- The fixed rear half of the shell round a robot's wire feeder: back wall and half the roof. A hinged lid forms the other half.
- Datum: outer face of the case's rear end wall (x), the roof's centre line (y), the underside of the floor (z).
- It joins a 1.5 mm steel case, 308 long. The edge of each end wall rises at y 110.4 to z 209.3, slopes at 45° to y 83.3, z 236.4, and runs level to the centre line.
- The lid's edge ends 0.5 short of the centre line.
- Two friction hinges, 0.9 N m each, held by M4 screws at x 56, 90, 232 and 266, y 22; no room for loose nuts inside.
- An M63 cable gland at x 235, z 54 takes welding lead, gas hose and control cable.
- Welding spatter outside. 300 a year.

The case's end walls already give the profile, so the back is one strip of sheet wrapped over them. I use 1.5 mm DC01, the same as the case: it folds cleanly and can be stitch welded to it. Laser cutting and two 45° bends with a 1.5 mm inside radius need no special tool.

The outer faces lie at y 112 and z 238, which leaves 0.1 mm between sheet and end walls for fit-up before welding. The bends also stiffen the long wall, and the roof strip is shut at both ends by the walls, so the hinges' 1.8 N m needs no thicker sheet. The roof stops 0.5 mm from the centre line; with the lid's edge that leaves a 1 mm gap.

Four 5.4 mm holes take clinch nuts, since M4 would find barely two turns in the bare sheet. A 63.5 mm hole passes the gland. The back is powder coated together with the case, after welding.

The part in build123d (millimetres):

```python
"""Feeder back. The brief's datum lies at x -345, y 52, z 146 here; the axes point the same way."""

import math
from dataclasses import dataclass, replace
from build123d import *

X, Y, Z, O = Vector(1, 0, 0), Vector(0, 1, 0), Vector(0, 0, 1), Vector(0, 0, 0)
PITCH = {3: 0.5, 4: 0.7, 5: 0.8, 6: 1, 8: 1.25, 10: 1.5, 12: 1.75, 16: 2}
TAP_DRILL = {3: 2.5, 4: 3.3, 5: 4.2, 6: 5, 8: 6.8, 10: 8.5, 12: 10.2, 16: 14}
CLEAR = {3: 3.4, 4: 4.5, 5: 5.5, 6: 6.6, 8: 9, 10: 11, 12: 13.5, 16: 17.5}
DRILL_POINT = 140
CUT = Mode.SUBTRACT


def across(axis):
    """The two directions in which places round an axis are measured."""
    return (Y, Z) if axis.X else (X, Z) if axis.Y else (X, Y)


def square_to(axis, at=O):
    return Plane(at, x_dir=across(axis)[0], z_dir=axis)


def grid(us, vs):
    return [(u, v) for u in us for v in vs]


def turned(axis, profile, at=O, mode=Mode.ADD):
    """Revolves a closed profile of (diameter, place along the axis)."""
    with BuildSketch(Plane(at, x_dir=across(axis)[0], z_dir=across(axis)[0].cross(axis))) as half:
        with BuildLine():
            Polyline([(d / 2, h) for d, h in profile], close=True)
        make_face()
    revolve(half.sketch, Axis(at, axis), mode=mode)


def outline(corners, inset=0):
    """A face from corners (u, v) or (u, v, radius), drawn in by inset."""
    points = [Vector(c[0], c[1]) for c in corners]
    if sum(a.cross(b).Z for a, b in zip(points, points[1:] + points[:1])) < 0:
        return outline(corners[::-1], inset)
    turns = []
    for k, corner in enumerate(corners):
        come, go = (points[k] - points[k - 1]).normalized(), (points[(k + 1) % len(points)] - points[k]).normalized()
        bend = math.atan2(come.cross(go).Z, come.dot(go))
        inward = Z.cross(come + go).normalized()
        at = points[k] + inward * (inset / math.cos(bend / 2))
        r = max(corner[2] - math.copysign(1, bend) * inset, 0) if len(corner) > 2 and corner[2] else 0
        run = r * abs(math.tan(bend / 2))
        turns.append((at - come * run, at + inward * math.copysign(r / math.cos(bend / 2) - r, bend), at + go * run))
    edges = []
    for (_, _, last), (start, middle, end) in zip(turns[-1:] + turns, turns):
        if (start - last).length > 1e-6:
            edges.append(Edge.make_line(last, start))
        if (end - start).length > 1e-6:
            edges.append(Edge.make_three_point_arc(start, middle, end))
    return Face(Wire(edges))


def prism(plane, corners, depth, mode=Mode.ADD, taper=0, inset=0):
    """Extrudes an outline from a plane, with draft if it tapers."""
    if taper:
        loft([plane * outline(corners, inset), plane.offset(depth) * outline(corners, inset + depth * math.tan(math.radians(taper)))], ruled=True, mode=mode)
    else:
        extrude(plane * outline(corners, inset), depth, dir=plane.z_dir, mode=mode)


@dataclass(frozen=True)
class Holes:
    """A pattern of holes: their mouths, the way the tool goes, and "drill", "tap" or "ream"."""

    at: list
    way: Vector
    d: float
    depth: float
    kind: str = "drill"
    through: bool = True
    sink: tuple = None  # a counterbore: diameter, depth

    @property
    def drilled(self):
        """Depth of the drill's full diameter."""
        return self.depth + (0 if self.through else {"tap": 2 * PITCH.get(self.d, 0), "ream": 0.5, "drill": 0}[self.kind])

    @property
    def core(self):
        return {"tap": TAP_DRILL.get(self.d), "ream": self.d - 0.2, "drill": self.d}[self.kind]

    @property
    def profile(self):
        mouth = [(0, 0), (self.sink[0], 0), self.sink, (self.d, self.sink[1])] if self.sink else [(0, 0), (self.d, 0)]
        if self.through:
            return [*mouth, (self.d, self.depth), (0, self.depth)]
        point = self.core / 2 / math.tan(math.radians(DRILL_POINT / 2))
        return [*mouth, (self.d, self.depth), *([(self.core, self.depth), (self.core, self.drilled)] if self.kind != "drill" else []), (0, self.drilled + point)]

    def moved(self, by):
        return replace(self, at=[p + by for p in self.at])

    def only(self, *numbers):
        return replace(self, at=[self.at[k] for k in numbers])

    def but(self, *numbers):
        return replace(self, at=[p for k, p in enumerate(self.at) if k not in numbers])

    def clearance(self, grip, sink=None):
        """The holes for the screws of this tapped pattern in the piece that they clamp."""
        return Holes([p - self.way * grip for p in self.at], self.way, CLEAR[self.d], grip, sink=sink)

    def threads(self):
        return [{"male": False, "d": self.d, "pitch": PITCH[self.d], "from": p, "to": p + self.way * self.depth} for p in self.at]


def drill(*patterns):
    tools = []
    for holes in patterns:
        with BuildPart() as tool:
            turned(Z, holes.profile)
        tools += [square_to(holes.way, p) * tool.part for p in holes.at]
    if tools:
        add(tools, mode=CUT)


GLAND_HOLE = 63.5
FEEDER_X, FEEDER_Y, FEEDER_Z, FEEDER_BEVEL = (-345, -37), (-60, 164), (146, 384), 28
SHEET, SHEET_R = 1.5, 1.5
RIDGE_Y = sum(FEEDER_Y) / 2
HINGES_X = (-272, -96)
HINGE_SCREWS = grid((-17, 17), [22])
CLINCH_HOLE = 5.4
SUPPLY_WAY = (-110, 200, GLAND_HOLE)  # in the back


def hinge_holes(hand):
    return [Vector(x + u, RIDGE_Y + hand * v, FEEDER_Z[1]) for x in HINGES_X for u, v in HINGE_SCREWS]


def roof_line(hand):
    """The outer face of the lid (-1) or the back (1), from the ridge down."""
    edge = FEEDER_Y[hand > 0]
    return [(RIDGE_Y + hand * 0.5, FEEDER_Z[1]), (edge - hand * FEEDER_BEVEL, FEEDER_Z[1]), (edge, FEEDER_Z[1] - FEEDER_BEVEL), (edge, FEEDER_Z[0])]


def roof_section(hand):
    ridge, upper, lower, foot = roof_line(hand)
    slip = SHEET * math.tan(math.radians(22.5))
    return [ridge, (*upper, SHEET_R + SHEET), (*lower, SHEET_R + SHEET), foot, (foot[0] - hand * SHEET, foot[1]), (lower[0] - hand * SHEET, lower[1] - slip, SHEET_R), (upper[0] - hand * slip, upper[1] - SHEET, SHEET_R), (ridge[0], ridge[1] - SHEET)]


with BuildPart() as back:
    prism(Plane.YZ.offset(FEEDER_X[0]), roof_section(1), FEEDER_X[1] - FEEDER_X[0])
    drill(Holes(hinge_holes(1), -Z, CLINCH_HOLE, SHEET), Holes([Vector(SUPPLY_WAY[0], FEEDER_Y[1], SUPPLY_WAY[1])], -Y, SUPPLY_WAY[2], SHEET))

result = back.part
```
